Each sideways-moving finger of a robotic hand hangs on one short pin, held at one end only. Datum: the face where the finger's toothed sector meets the bearing; the finger lies on the + side.

- + side: a steel sector 4 mm thick with a 4.98 mm bore, then an aluminium leg 6.9 mm deep with a 4.98 mm hole. Both must be fixed to the pin.
- - side: a bronze bush, bore 6.00 mm, 8.2 mm long, in which the pin turns through about 20°.
- End play between 0.02 and 0.1 mm, without shims.
- The finger must come off from the bush's free end with a small key.
- Load: 2.9 N m of bending where pin and finger join, from a hard object gripped near the finger's middle joint.
- The leg's aluminium yields at 160 MPa.
- Greased, indoors, 6,000 a year.

The pin is a cantilever, so its joint with the finger decides it. A 5 mm spigot sees 2,900 / (π × 5³/32) = 236 MPa, which 42CrMo4 bears easily. It is turned from bar in one piece.

The spigot is 10.3 mm long: 4 mm through the sector and 6.3 mm into the leg. Clear of the chamfers about 5.7 mm bear, so the aluminium sees 6 × 2,900 / (5 × 5.7²) = 107 MPa. With 0.02 mm of press the pin itself needs no other fixing; a dowel beside it backs up the drive's torque.

The journal is 5.97 mm, which leaves 0.03 mm of running play. It is 8.25 mm long in an 8.2 mm bush. A low-head M3 screw closes its free end, so two turned lengths alone give 0.05 mm of end play.

The M3 thread is 5.8 mm deep. Its drilled core ends 0.9 mm short of the shoulder, which keeps the highly loaded spigot solid. Both ends have 0.3 mm chamfers for entry.

The part in OpenSCAD (millimetres):

```openscad
// Pivot pin.

$fn = 96;

RUN = 0.03;  // the journal's play in the bush
LEAD_IN = 0.3;  // the chamfer at each end of the pin
PITCH = 0.5;  // of the M3 thread
SECTOR_W = 4;
PIVOT_D = 6;
PIVOT_L = 8.25;
PIVOT_SPIGOT = 5;
PIVOT_SINK = 6.3;
PIVOT_THREAD = 5;
eps = 0.01;

// A tapped hole that goes up from z = 0, with a drill point at its end.
module tap(d, depth, thread) {
    r = (d - PITCH) / 2;
    rotate_extrude()
        polygon([
            [0, -eps], [d / 2, -eps], [d / 2, thread], [r, thread],
            [r, depth], [0, depth + 0.6 * r]
        ]);
}

// Its shoulder lies at z = 0, its spigot points up.
module turn_pin(journal, spigot) {
    r = (PIVOT_D - RUN) / 2;
    s = PIVOT_SPIGOT / 2;
    difference() {
        rotate_extrude()
            polygon([
                [0, -journal], [r - LEAD_IN, -journal], [r, LEAD_IN - journal], [r, 0],
                [s, 0], [s, spigot - LEAD_IN], [s - LEAD_IN, spigot], [0, spigot]
            ]);
        translate([0, 0, -journal])
            tap(3, PIVOT_THREAD + 1.6, PIVOT_THREAD + 0.8);
    }
}

turn_pin(PIVOT_L, SECTOR_W + PIVOT_SINK);  // journal and spigot
```
